If a breaker's electronics fail, about 14 times its rated 250 A must still trip it, so this part gathers the field round each load conductor and pulls down a flat armature of 20.4 x 8.4 mm. Taking the conductor's top as zero, the bar is 15 mm wide and 5 mm deep, a braid lug of the same width lies under it down to -12 mm, and the armature falls from 6.4 mm to 3 mm, where this part stops it. An M5 screw comes up the centre line through an 11 mm spring washer and presses this part, lug and bar together over a 10 mm lap, between pole walls 20.9 mm apart and with a transformer 5.5 mm behind the screw; three per breaker make 180,000 a year.

The field needs an iron path round three sides of the conductor, and the braid lug needs a stiff plate under its screw. One U of 2.5 mm DC01 steel does both. It is stamped, drilled 5.3 mm for the screw and zinc plated.

- **Width:** 15.4 mm inside leaves 0.2 mm on each side of the bar. The outside is 20.4 mm, which fits between the pole walls and lines up with the armature's ends.
- **Legs:** they rise 3 mm above the bar, so the armature lands on them and not on the bar.
- **Length along the bar:** 10 mm, the same as the lap, so the whole lap is clamped.
- **Bends:** their 1.3 mm inside radius leaves a flat floor only 12.8 mm wide. A 15 mm lug with square lower edges rides up 0.6 mm on the bends, and the armature's gap grows from 3.4 to 4 mm. The lug's designer is therefore asked to chamfer its two lower edges along the bar by 1.5 mm. That leaves the lug 12 mm wide underneath, so it lies on the flat floor even when it sits 0.2 mm to one side, and the gap stays 3.4 mm.

At 14 x 250 = 3,500 A the peak field in the two 3.4 mm gaps is about µ0 x 3,500 x 1.41 / 6.8 mm = 0.9 T. The U's floor also carries the field that crosses the 15.4 mm between the legs: about 0.4 T over the 3 mm above the bar, and on average 0.2 T over the 12 mm of bar and lug. That asks (0.9 x 2.5 + 0.4 x 3 + 0.2 x 12) / 2.5 = 2.3 T of the floor, and mild steel saturates near 2 T, so at the peak the pull falls short of what 0.9 T would give. The actual trip current is to be tested.

The part in CadQuery (millimetres):

```python
"""Yoke. z counts up from the breaker's back; the conductor's top, the brief's zero, is at z = 29."""

import cadquery as cq

LOAD_TOP = 29
LOAD_T = 5
BRAID_T = 7
LAP_L = 10
IRON_T = 2.5
IRON_W = 20.4
IRON_TOP = LOAD_TOP + 3
BEND_R = 1.3  # inside radius; needs 1.5 chamfers on the braid lug's lower edges

floor = LOAD_TOP - LOAD_T - BRAID_T

gap = (
    cq.Workplane("XY", origin=(0, 0, floor))
    .box(IRON_W - 2 * IRON_T, LAP_L, IRON_TOP - floor, centered=(True, True, False))
    .edges("|Y and <Z")
    .fillet(BEND_R)
)

yoke = (
    cq.Workplane("XY", origin=(0, 0, floor - IRON_T))
    .box(IRON_W, LAP_L, IRON_TOP - floor + IRON_T, centered=(True, True, False))
    .edges("|Y and <Z")
    .fillet(BEND_R + IRON_T)
    .cut(gap)
    .cut(cq.Workplane("XY").circle(5.3 / 2).extrude(IRON_TOP))
)

result = yoke
```
